- Job: closes a lifting hole in the side of a circuit-breaker truck once the crane hook is out, so that dust and fingers stay out.
- Hole: 30 mm round, through a steel plate 4 mm thick.
- Room: the compartment's side wall is 28 mm from the plate's outer face. Behind the plate is a closed pocket, 22 mm deep, so the back of the hole can't be reached.
- Fitting: pushed in by hand from outside, without tools. It must stay in while the truck rolls and while the breaker closes and opens, 10,000 times.
- It carries no load and works indoors.
- Number: 2,400 a year.

Only the front of the hole can be reached, so the plug has to hold itself. I mould it in polypropylene as a flat cap with four tongues, whose beads snap in behind the plate.

The beads are 30.6 across and catch 0.3 each. Going through the hole each tongue bends in by 0.3, which strains its root by 2.8 %, and polypropylene takes that. A long slope ahead of each bead leads it in. The body behind the rim is 29.6 and slips in.

A cup with the bead on the edge of its closed floor can't be pushed in by hand, because the whole floor has to shrink with the bead, by 0.6 in 30.6, or 2 %. Kept flat, such a floor would push back with about 5 kN all round. It buckles sooner, but still at several hundred newtons, and a thumb gives about 100. So the floor lies out at the rim, and behind it stand four tongues, each 6 wide, 1 thick and 4 long to the bead near its free end. Bending in by 0.3 takes about 10 N a tongue, and with the slope and friction the plug goes in with about 30 N.

The rim is 32 across. It covers the hole's edge by 1 and stops the plug from going through. It stands out only 2, far from the compartment's wall.

The floor is 2 thick. At 1.2, a thumb in its middle would dish it and spread the tongues by about 0.3, as much as they must bend in; at 2 it spreads them by less than 0.1. The tongues are half as thick as the floor, so they hardly leave sink marks on its face. The groove between rim and bead can't be pulled straight out of a mould, so two slides form it.

CAD program (build123d, mm):

```python
"""Dust plug. Snaps into a lifting hole once the hook is out."""

from math import atan2, cos, degrees, dist, radians, sin, tan
from build123d import *

def polar(centre, radius, angle):
    return (centre[0] + radius * cos(radians(angle)), centre[1] + radius * sin(radians(angle)))


def heading(a, b):
    return degrees(atan2(b[1] - a[1], b[0] - a[0]))


CHEEK_T = 4
LIFT_HOLE_D = 30
WAYS = {"X": (1, 0, 0), "Y": (0, 1, 0), "Z": (0, 0, 1)}


def outline(points):
    """A polygon; a third number rounds that corner."""
    if sum(a[0] * b[1] - b[0] * a[1] for a, b in zip(points, [*points[1:], points[0]])) < 0:
        points = points[::-1]
    corners = []
    for before, p, after in zip([points[-1], *points], points, [*points[1:], points[0]]):
        back, on, r = heading(p, before), heading(p, after), p[2] if len(p) > 2 else 0
        half = ((on - back + 180) % 360 - 180) / 2
        leg, crown = r / tan(radians(abs(half))), r / sin(radians(abs(half))) - r
        corners.append((polar(p, leg, back), polar(p, crown, back + half), polar(p, leg, on)))
    arcs = [Edge.make_three_point_arc(*corner) for corner in corners if dist(corner[0], corner[2]) > 1e-6]
    lines = [Edge.make_line(a[2], b[0]) for a, b in zip(corners, [*corners[1:], corners[0]]) if dist(a[2], b[0]) > 1e-6]
    with BuildSketch() as sketch:
        make_face(arcs + lines)
    return sketch.sketch


def turned(axis, section, mode=Mode.ADD, at=(0, 0, 0)):
    """A section of (radius, length) revolved about an axis."""
    radial, normal = {"X": ((0, 1, 0), (0, 0, -1)), "Y": ((1, 0, 0), (0, 0, 1)), "Z": ((1, 0, 0), (0, -1, 0))}[axis]
    sketch = outline(section) if isinstance(section, list) else section
    revolve(Plane(at, radial, normal) * sketch, Axis(at, WAYS[axis]), mode=mode)


FLOOR_T, TONGUE_W = 2, 6
r, tip = LIFT_HOLE_D / 2, -CHEEK_T - 2.5
with BuildPart() as part:
    turned("Z", [(0, 0), (0, FLOOR_T), (r + 1, FLOOR_T, 0.6), (r + 1, 0), (r - 0.2, 0, 0.35), (r - 0.25, 0.1 - CHEEK_T, 0.5),
                 (r + 0.3, -CHEEK_T - 0.2), (r + 0.3, -CHEEK_T - 0.45), (r - 0.5, tip), (r - 1.2, tip), (r - 1.25, 0, 0.3)])
    middle = 10 + TONGUE_W / 2
    with Locations(*[(a * middle, b * middle, -0.4) for a in (-1, 1) for b in (-1, 1)]):  # the gaps leave four tongues, which bend in one by one
        Box(20, 20, 20, align=(Align.CENTER, Align.CENTER, Align.MAX), mode=Mode.SUBTRACT)

result = part.part
```
